One end of a trolley's push handle is held by this bracket. It stands on a vertical steel post face, 30 mm wide, with two M6 screws on a vertical line, 17 mm above and 52 mm below the handle's axis; nuts are already behind the face. The handle is a painted oval tube, 20 mm thick, 35 mm high, with 9 mm corners. Its axis runs level, 68 mm out from the face, and the tube ends 10 mm beyond the screws' line. A 500 N lean near one end of the handle falls almost wholly on its bracket, in any direction. The screws are driven from outside, hands and oil touch the part daily, and 3,000 are made a year.

The shape has a socket, a foot and an arm between them, which suits one moulding. Glass-filled nylon (PA6-GF30) is stiff and stands oil.

I make it a 26 mm deep shell with 3 mm walls and two 2 mm ribs, open on the side where the tube enters. Socket, ribs and screw pockets then all lie along one draw, with draft; only the two screw holes cross it. The socket starts 0.5 mm larger than the bare tube and tapers by 0.6 degrees a side, so the painted tube wedges tight without a fastener.

The foot is 4 mm thick and reaches 65 mm below the axis. With 500 N pressing down at 68 mm, the bracket pivots on its lower end, and the upper screw, 82 mm above that, pulls with about 500 x 68 / 82 = 415 N, little for an M6. A lean along the handle is worse, for it tips the bracket over half the foot's 26 mm width. The tube, wedged in both brackets, keeps the socket from turning and so halves the lever to 34 mm; each screw then pulls with about 500 x 34 / 13 / 2 = 650 N, still little for an M6. The foot feels it more: the screws sit 10 mm from the outer wall, and over some 32 mm of the foot's height this makes 650 x 10 / (32 x 4 x 4 / 6) = 76 MPa, against roughly 100 MPa for moist PA6-GF30. That margin is thin, so a moulded bracket must be tried with 500 N along the handle before it is released. Pockets 13 mm high let in the screw, its washer and a key. The outer face has a shallow sunk panel with two ridges.

The model, in FreeCAD:

```python
"""Front bracket. A ribbed shell, open toward the tube at z = 0; its foot stands on x = 0. Up is y, measured from the handle's axis."""

import math

import FreeCAD as App
import Part
from FreeCAD import Vector

M6_HOLE = 6.6
TUBE_W = 20
TUBE_H = 35
TUBE_R = 9
TUBE_OUT = 68
BRACKET_D, BRACKET_WALL, BRACKET_FOOT = 26, 3, 4
HANDLE_SCREWS = (17, -52)
SOCKET_X, SOCKET_Z = [size / 2 + BRACKET_WALL + 0.5 for size in (TUBE_W, TUBE_H)]

Z = Vector(0, 0, 1)


def rounded_face(points, radii):
    """A polygon at z = 0 with a radius for each corner, 0 for a sharp one."""
    corners = [Vector(x, y, 0) for x, y in points]
    bends = []
    for i, (corner, radius) in enumerate(zip(corners, radii)):
        back = (corners[i - 1] - corner).normalize()
        ahead = (corners[(i + 1) % len(corners)] - corner).normalize()
        half = back.getAngle(ahead) / 2
        reach = radius / math.tan(half)
        middle = corner + (back + ahead).normalize() * (radius / math.sin(half) - radius)
        bends.append((corner + back * reach, middle, corner + ahead * reach))
    edges = []
    for i, (start, middle, end) in enumerate(bends):
        edges.append(Part.makeLine(bends[i - 1][2], start))
        if radii[i] > 0:
            edges.append(Part.Arc(start, middle, end).toShape())
    return Part.Face(Part.Wire(edges))


def tapered(face, height, angle):
    """A prism on a face at z = 0, narrowing upward by angle on every side."""
    top = face.makeOffset2D(-height * math.tan(math.radians(angle)))
    top.translate(Z * height)
    faces = [face, top]
    for edge in top.Edges:
        ends = [edge.valueAt(edge.FirstParameter), edge.valueAt(edge.LastParameter)]
        # each corner of the top stands over the nearest corner of the base
        feet = [min(face.Vertexes, key=lambda v: v.Point.distanceToPoint(end)).Point for end in ends]
        if isinstance(edge.Curve, Part.Circle):
            sweep = math.degrees(edge.LastParameter - edge.FirstParameter)
            slope = Part.makeLine(feet[0], ends[0])
            faces.append(slope.revolve(edge.Curve.Center, edge.Curve.Axis, sweep))
        else:
            faces.append(Part.Face(Part.makePolygon([feet[0], feet[1], ends[1], ends[0], feet[0]])))
    skin = Part.makeCompound(faces)
    skin.sewShape()
    return Part.makeSolid(skin)


def top_faces(plate):
    """The faces at z = 0 of a plate that lies under it."""
    return [face for face in plate.Faces if abs(face.CenterOfMass.z) < 0.01]


def bracket_outline():
    tip = TUBE_OUT + SOCKET_X
    points = [(-1, -65), (12, -65), (42, -33), (tip, 4 - SOCKET_Z), (tip, SOCKET_Z + 5), (30, 10), (9, 28), (-1, 28)]
    return rounded_face(points, [0, 8, 50, 12.5, 12.5, 12, 6, 0])


def tube_plate(gap):
    """The tube's section, grown by gap all round, as a plate under z = 0."""
    x, y = TUBE_W / 2 + gap, TUBE_H / 2 + gap
    points = [(TUBE_OUT - x, -y), (TUBE_OUT + x, -y), (TUBE_OUT + x, y), (TUBE_OUT - x, y)]
    return rounded_face(points, [TUBE_R + gap] * 4).extrude(-Z)


def bracket_hollows():
    seat = BRACKET_FOOT - 0.2  # the draft makes this up at the screws
    rib = Part.makeBox(2 * TUBE_OUT, 2, 1, Vector(-TUBE_OUT, -1, -1))
    rib.rotate(Vector(0, 0, 0), Z, 18)
    # way in for screw and key
    access = [Part.makeBox(28, 13, 1, Vector(seat, y - 13 / 2, -1)) for y in HANDLE_SCREWS]
    # the section is worked out on a thin plate, whose top face is then extruded
    plate = bracket_outline().makeOffset2D(-BRACKET_WALL).extrude(-Z)
    plate = plate.cut(Part.makeBox(2 * seat, 3 * TUBE_OUT, 1, Vector(-seat, -1.5 * TUBE_OUT, -1)))
    for y in (-12, -32):
        plate = plate.cut(rib.translated(Vector(0, y, 0)))
    plate = plate.cut(tube_plate(2.5))
    pockets = [
        face.makeOffset2D(-0.8).makeOffset2D(0.8).extrude(-Z)  # rounds the corners
        for face in top_faces(plate)
    ]
    plate = tube_plate(0.25)  # the coated tube wedges tight in its taper
    plate = plate.multiFuse(pockets + access).removeSplitter()
    return [tapered(face, BRACKET_D - BRACKET_WALL, 0.6) for face in top_faces(plate)]


tip, top = TUBE_OUT + SOCKET_X - 6, SOCKET_Z - 6

# sunk panel with two ridges
panel = rounded_face(
    [(5, -59), (10, -59), (40, -27), (tip, -17), (tip, top), (TUBE_OUT - 8, top), (30, 3), (5, 0)],
    [2] * 8,
).extrude(-Z)
x, r = (42 - 3) / 2, 3 / 2
ridge = Part.Face(Part.Wire([
    Part.makeLine(Vector(-x, -r, 0), Vector(x, -r, 0)),
    Part.Arc(Vector(x, -r, 0), Vector(x + r, 0, 0), Vector(x, r, 0)).toShape(),
    Part.makeLine(Vector(x, r, 0), Vector(-x, r, 0)),
    Part.Arc(Vector(-x, r, 0), Vector(-x - r, 0, 0), Vector(-x, -r, 0)).toShape(),
])).extrude(-Z)
ridge.rotate(Vector(0, 0, 0), Z, 22)
for position in (Vector(38, -6, 0), Vector(34, -19, 0)):
    panel = panel.cut(ridge.translated(position))
panel.translate(Z * BRACKET_D)

screw_holes = [
    Part.makeCylinder(M6_HOLE / 2, BRACKET_FOOT, Vector(0, y, BRACKET_D / 2), Vector(1, 0, 0))
    for y in HANDLE_SCREWS
]

result = tapered(bracket_outline(), BRACKET_D, 1)
result = result.cut(Part.makeBox(2, 200, 100, Vector(-2, -100, -50)))  # flat foot at x = 0
for tool in bracket_hollows() + [panel] + screw_holes:
    result = result.cut(tool)
result = result.removeSplitter()

Part.show(result)
```
